Four bell cranks raise and lower the cutting deck of a slope mower. Each turns on a pin that sticks out sideways from a support on the chassis rail. Design that support.

- Datum: the crank's axis, horizontal and square to the rail, 21 mm above the rail's flat top.
- The rail is steel box tube, 40 mm wide with 2 mm walls. The support's inner face lies 10 mm from the rail's inner edge.
- The pin has a flat end face of 20 mm diameter against that inner face and is held by an M10 screw from the other side.
- When the actuators stall, the crank's forces are up to 1.1 kN downward, 67 mm inboard of the inner face, and 1.1 kN along the rail, 38 mm inboard of it.
- Used outdoors, with vibration from a petrol engine.
- Quantity: 1,200 a year.

The pin overhangs, so the support is bent sideways more than it is pressed down, and thickness matters most. I cut it by laser from 9.5 mm S235 plate and weld it upright on a 6 mm pad across the rail; it needs no folds or machining.

The downward 1.1 kN acts 72 mm from the plate's middle and bends it by 79 N m. Across the hole, 45 mm of plate are left, which gives about 117 MPa. The pull along the rail twists the foot by 47 N m, about 23 MPa over its 73 mm length. Both leave a good margin for S235.

The bare rail would not hold the plate. The plate stands between the rail's side walls, about 15 mm from one edge and 25 mm from the other, so up to 25/40 of the 79 N m, or 49 N m, would bend the 2 mm top wall on one side. Taken as a strip 73 mm long, that wall would see about 1,000 MPa; its stiff corners and the wall beyond the foot ease this, but not to below the 235 MPa at which it yields. So a pad of 6 mm S235, 40 mm wide and 90 mm long, is welded to the rail along both edges, over the side walls, and the plate is welded on top of it. The same strip of pad sees about 113 MPa. The plate's foot ends 15 mm below the axis, which puts the axis 21 mm above the rail.

That leaves 5 mm between the pin's face and the pad, so the plate gets a 3 mm fillet weld along both sides of its foot. It clears the pin by 2 mm and takes the 79 N m at about 54 MPa. The model shows the support for one rail; the opposite rail takes the same two blanks in mirror image.

The foot reaches 25 mm to one side of the axis and 48 mm to the other, and the sides lean in to a rounded top 17 mm above the axis. An 11 mm hole clears the M10 screw, while the plate around it gives the pin's 20 mm face a flat seat.

The model, in CadQuery:

```python
"""Pivot lug."""

import cadquery as cq

CRANK_T = 9.53
CLEAR = {3: 3.2, 5: 5.5, 6: 6.6, 8: 9, 10: 11, 12: 13, 16: 17}
RAIL_TOP = 320
PIVOT_Z = 341
RAIL_W = 40
PLATE_IN = 10  # from the rail's inner edge, toward -x, to the plate's inner face
PAD_L, PAD_H = 90, 6  # the pad spans the rail from side wall to side wall

t = CRANK_T
drop = PIVOT_Z - RAIL_TOP - PAD_H  # the plate stands on the pad
foot = (-25, 48)
top = 17
d = CLEAR[10]

plate = (
    cq.Workplane("YZ")
    .polyline([(foot[0], -drop), (foot[1], -drop), (top + 1, top), (-top - 1, top)])
    .close()
    .extrude(t / 2, both=True)
    .edges("|X and >Z")
    .fillet(top - 1)
    .faces(">X")
    .workplane(origin=(0, 0, 0))
    .hole(d)
)

pad = (
    cq.Workplane("XY")
    .box(RAIL_W, PAD_L, PAD_H)
    .translate((RAIL_W / 2 - PLATE_IN - t / 2, sum(foot) / 2, -drop - PAD_H / 2))
)

result = plate.union(pad)
```
